In a pallet jack, each hollow fork slides up and down over a chassis leg. Small pads keep painted steel from rubbing on painted steel and pass side forces across.

- The pad sits in an 8 mm hole through the fork's 5 mm side wall, 24 mm above the floor with the fork down. Nothing may stand out of the wall's outer face.
- The leg's flat steel rail is 2 mm from the wall's inner face. About 0.5 mm of play must remain.
- The rail spans 20 to 90 mm above the floor. The fork rises up to 66 mm.
- Side force: up to 1.6 kN on one pad.
- It is fitted from inside the fork, before that goes over the leg, and runs dry.
- 1600 a year.

Acetal slides dry on painted steel and turns easily from rod, which suits a piece this small.

It is a short rivet shape. The 8.1 mm stem is pressed into the 8 mm hole and is 5 mm long, so it ends flush with the fork's outer face. A 0.5 mm chamfer starts it in the hole. The head bears on the wall, so side force pushes the plug home and never out.

The head is 1.5 mm thick, which leaves the 0.5 mm of play in the 2 mm gap. It is 20 mm across, with a 1 mm chamfer so that its rim can't catch on the rail's edge. The highest position is the worst: the plug's middle is then level with the rail's top edge, and half its face, about 127 mm², still bears. There 1.6 kN gives 13 MPa, which acetal carries.

The part in build123d (millimetres):

```python
"""Wear plug. Pressed into a fork's flank from inside. Its head slides on the rail at every height, so leg and fork share side forces and their steel never meets."""

from build123d import *

SHELL_T = 5
WEAR_STEM = 8.1
WEAR_D, WEAR_T = 20, 1.5  # the wear plugs' heads leave 0.5 to the rails


def half_section(*corners):
    """The half section of a turned piece, through corners (diameter, z) or (diameter, z, chamfer)."""
    with BuildSketch() as shape:
        Polygon(*[(c[0] / 2, c[1]) for c in corners], align=None)
        for d, z, size in (c for c in corners if len(c) == 3):
            chamfer(shape.vertices().sort_by_distance((d / 2, z, 0))[0], size)
    return Plane.XZ * shape.sketch


with BuildPart() as part:
    revolve(half_section((0, -WEAR_T), (WEAR_D, -WEAR_T, 1), (WEAR_D, 0), (WEAR_STEM, 0), (WEAR_STEM, SHELL_T, 0.5), (0, SHELL_T)), Axis.Z)

result = part.part
```
